A wearer's pelvis must stay close to the back frame that carries his load. This is the outer layer of the hip belt that does it, 20 a year.

Behind the wearer is a flat metal plate with four M5 threads, 22 and 64 mm left and right of the middle. They lie 48 mm below the datum, which is the height of the webbing's middle. The screws come from the wearer's side with 15 mm washers. Allow for a forward pull of 430 N on them in all.

An 8 mm cushion is bonded inside. Outside, a 50 mm webbing is sewn along the datum on each side, from 105 mm ahead of the plate forward, and the two join at a buckle in front. Behind them the layer alone carries their pull. Round the waist the layer is about 345 mm wide and 255 deep, and it must leave some 130 mm open at the front. It should spread pressure over hips and waist, bend with the body and stand rain.

The layer has to wrap a body yet hold its height under a 50 mm strap. Stiff fabric 2 mm thick does both, and webbing can be sewn straight to it. It is cut flat and laid round a waist form, so no mould is needed.

It stands 90 mm above the strap's middle and 75 below, 165 in all, which spreads the strap's pull over more than three times its own width. The front corners are rounded, 58 mm above and 45 below, so they do not dig into ribs or thighs when the wearer bends. The wings turn in by 62 degrees and end about 134 mm apart, leaving room for the buckle.

Four 5.5 mm holes take the screws. The pull comes round from the wings, so the outer two take nearly all of it. At 215 N each, a 15 mm washer presses the fabric with about 1.4 MPa and shears it round its rim with 2.3 MPa. Heavy woven fabric bears tens, so the screws do not tear through.

The model, in CadQuery:

```python
"""Belt shell."""

from math import cos, radians, sin, tan
import cadquery as cq

HIP_Z = 935
FRAME_Y = 150
FRAME_D = 40
FRAME_FRONT = FRAME_Y - FRAME_D / 2
PLATE_T = 5
BELT_SCREWS = [(22, 60), (64, 60)]            # x, and height over HIP_Z, which lies 108 under the datum
SHELL_T = 2
BELT_Z = 1043
BELT_UP = 90
BELT_DOWN = 75
BELT_X, BELT_CORNER_Y, WING_ANGLE, WING_L, WING_R = 172, -76, 62, 62, 95
BACK_R = 100
BELT_CORNERS = (45, 58)
BELT_SHELL_HOLE = 5.5


def swung(point, angle, about=(0, 0)):
    """A point of a plane, turned about another."""
    u, v, a = point[0] - about[0], point[1] - about[1], radians(angle)
    return about[0] + u * cos(a) - v * sin(a), about[1] + u * sin(a) + v * cos(a)


BELT_BACK = FRAME_FRONT - PLATE_T - SHELL_T / 2
WING_START = WING_R * tan(radians(WING_ANGLE / 2))


def wing_spot(along, off=0):
    """A point of the right wing, from where its flat begins."""
    return swung((BELT_X + off, BELT_CORNER_Y - WING_START - along), -WING_ANGLE, (BELT_X, BELT_CORNER_Y))


h = SHELL_T / 2
bend_x = BELT_X - BACK_R
bend_y = BELT_BACK - BACK_R
wing_y = BELT_CORNER_Y + WING_START

# right half of the strip: along the outside to the wing's end, and back along the inside
half = (
    cq.Workplane("XY", origin=(0, 0, -BELT_DOWN))
    .moveTo(0, BELT_BACK + h)
    .lineTo(bend_x, BELT_BACK + h)
    .tangentArcPoint((BELT_X + h, bend_y), relative=False)
    .lineTo(BELT_X + h, wing_y)
    .tangentArcPoint(wing_spot(0, h), relative=False)
    .lineTo(*wing_spot(WING_L, h))
    .lineTo(*wing_spot(WING_L, -h))
    .lineTo(*wing_spot(0, -h))
    .tangentArcPoint((BELT_X - h, wing_y), relative=False)
    .lineTo(BELT_X - h, bend_y)
    .tangentArcPoint((bend_x, BELT_BACK - h), relative=False)
    .lineTo(0, BELT_BACK - h)
    .close()
    .extrude(BELT_DOWN + BELT_UP)
)

# rounded corners of the wing's end
half = half.faces("<Y").edges("<Z").fillet(BELT_CORNERS[0])
half = half.faces("<Y").edges(">Z").fillet(BELT_CORNERS[1])

screws = (
    cq.Workplane("XZ", origin=(0, FRAME_FRONT, 0))
    .pushPoints([(x, HIP_Z + z - BELT_Z) for x, z in BELT_SCREWS])
    .circle(BELT_SHELL_HOLE / 2)
    .extrude(20)
)
half = half.cut(screws)

result = half.union(half.mirror("YZ"))
```
